- Passes a motor's torque to the hollow input gear of a robot's base reducer.
- Datum: the input gear's end face, z upward on its axis.
- Input gear: pilot Ø56, 3 mm high; six M5 threads on Ø68.
- Driving pinion: 26 teeth, module 1.5, 20°, its axis 72 mm away; its teeth cover z −4 to 15.
- Support bearing 50 × 65 × 7 at z 24 to 31, outer ring in the housing.
- A fixed cable tube, up to Ø42, passes through the middle.
- Room: Ø120 up to z 23; above that only the bearing's Ø65 seat.
- Up to 38.5 N m at 1,100 rpm, both ways, in grease.
- 400 a year.

The centre distance fixes the teeth: 2 × 72 / 1.5 − 26 = 70. The wheel is Ø108 outside and 14 mm wide.

At 38.5 N m the teeth carry 38.5 / 0.0525 = 730 N, roughly 80 MPa at the root. That is low for case-hardened 16MnCr5; the hard flanks are there for wear. The blank is turned, drilled, hobbed and hardened, then journal and pilot are ground.

The pinion also pushes the wheel sideways. A hub therefore rises to a Ø50 journal, pressed into the support bearing. The hub is Ø55 below it, which gives the inner ring a shoulder and leaves about 2 mm to the M5 heads.

The Ø44 bore clears the fixed tube by at least 1 mm all round. A recess of Ø56, 4 mm deep, centres the wheel on the input gear.

The part in FreeCAD (millimetres):

```python
"""Centre wheel."""

import math

import FreeCAD as App
import Part
from FreeCAD import Vector

Z = Vector(0, 0, 1)
PRESS = 0.02
CLEARANCE = 5.5  # M5


def circle_of(pcd, angles, z=0):
    """Points on a bolt circle about z."""
    return [polar(pcd / 2, a, z) for a in angles]


def evenly(count, first=0):
    return [first + 360 * k / count for k in range(count)]


def contour(corners):
    """The half section of a turned piece as points (radius, 0, z), from corners (diameter, z) or (diameter, z, chamfer)."""
    points, plain = [], [Vector(c[0] / 2, 0, c[1]) for c in corners]
    for k, corner in enumerate(corners):
        near = (plain[k - 1], plain[(k + 1) % len(plain)])
        points += [plain[k] + (n - plain[k]).normalize() * corner[2] for n in near] if len(corner) > 2 else [plain[k]]
    return points


def turned(corners):
    points = contour(corners)
    return Part.Face(Part.makePolygon(points + points[:1])).revolve(Vector(), Z, 360)


def polar(radius, angle, z=0):
    """A point at radius and angle."""
    a = math.radians(angle)
    return Vector(radius * math.cos(a), radius * math.sin(a), z)


MODULE = 1.5
WHEEL_TEETH = 70
BACKLASH = 0.1
WHEEL_Z = 355
WHEEL_WIDTH = 14
RING_BEARING = (50, 65, 7)  # thin section bearing of the centre gear and of the wrist
BEARING_1_Z = 379
WHEEL_BOLTS = circle_of(68, evenly(6))
WHEEL_D = MODULE * (WHEEL_TEETH + 2)
WHEEL_PILOT = 56
WHEEL_BORE = 44
JOURNAL_Z = BEARING_1_Z - WHEEL_Z
CENTRE_WHEEL = [
    (WHEEL_PILOT, 0, 0.5),
    (WHEEL_D, 0),
    (WHEEL_D, WHEEL_WIDTH),
    (55, WHEEL_WIDTH),
    (55, JOURNAL_Z),
    (RING_BEARING[0] + PRESS, JOURNAL_Z),
    (RING_BEARING[0] + PRESS, JOURNAL_Z + RING_BEARING[2], 0.5),
    (WHEEL_BORE, JOURNAL_Z + RING_BEARING[2], 0.5),
    (WHEEL_BORE, 4),
    (WHEEL_PILOT, 4),
]


def involute(angle):
    return math.tan(angle) - angle


def half_tooth(teeth, radius):
    """Half the angle that a 20 degree tooth takes at this radius."""
    pitch, pressure = MODULE * teeth / 2, math.radians(20)
    return (math.pi * MODULE - BACKLASH) / (4 * pitch) + involute(pressure) - involute(math.acos(min(1, pitch * math.cos(pressure) / radius)))


def spline(points):
    curve = Part.BSplineCurve()
    curve.interpolate(points)
    return curve.toShape()


def tooth_gaps(teeth):
    """The gaps of a spur gear that has a tooth on +x."""
    root, tip = MODULE * (teeth / 2 - 1.25), MODULE * (teeth / 2 + 1.1)
    start = max(root + 0.3, MODULE * teeth / 2 * math.cos(math.radians(20)))
    radii = [start + (tip - start) * k / 4 for k in range(5)]
    flank = [polar(r, math.degrees(math.pi / teeth - half_tooth(teeth, r))) for r in radii]
    other, foot = [Vector(p.x, -p.y, 0) for p in flank], Vector(root, flank[0].y - 0.2, 0)
    bottom = Part.makePolygon([flank[0], foot, Vector(root, -foot.y, 0), other[0]])
    gap = Part.Face(Part.Wire([spline(other), Part.makeLine(other[-1], flank[-1]), spline(flank[::-1]), *bottom.Edges]))
    return [gap.rotated(Vector(), Z, a) for a in evenly(teeth, 180 / teeth)]


# the seam of the turned blank lies in a tooth gap
wheel = turned(CENTRE_WHEEL).rotated(Vector(), Z, 180 / WHEEL_TEETH)
wheel = wheel.cut([Part.makeCylinder(CLEARANCE / 2, WHEEL_WIDTH + 2, p - Z) for p in WHEEL_BOLTS])
wheel = wheel.cut([gap.extrude(Z * WHEEL_WIDTH) for gap in tooth_gaps(WHEEL_TEETH)])

result = wheel
Part.show(result)
```
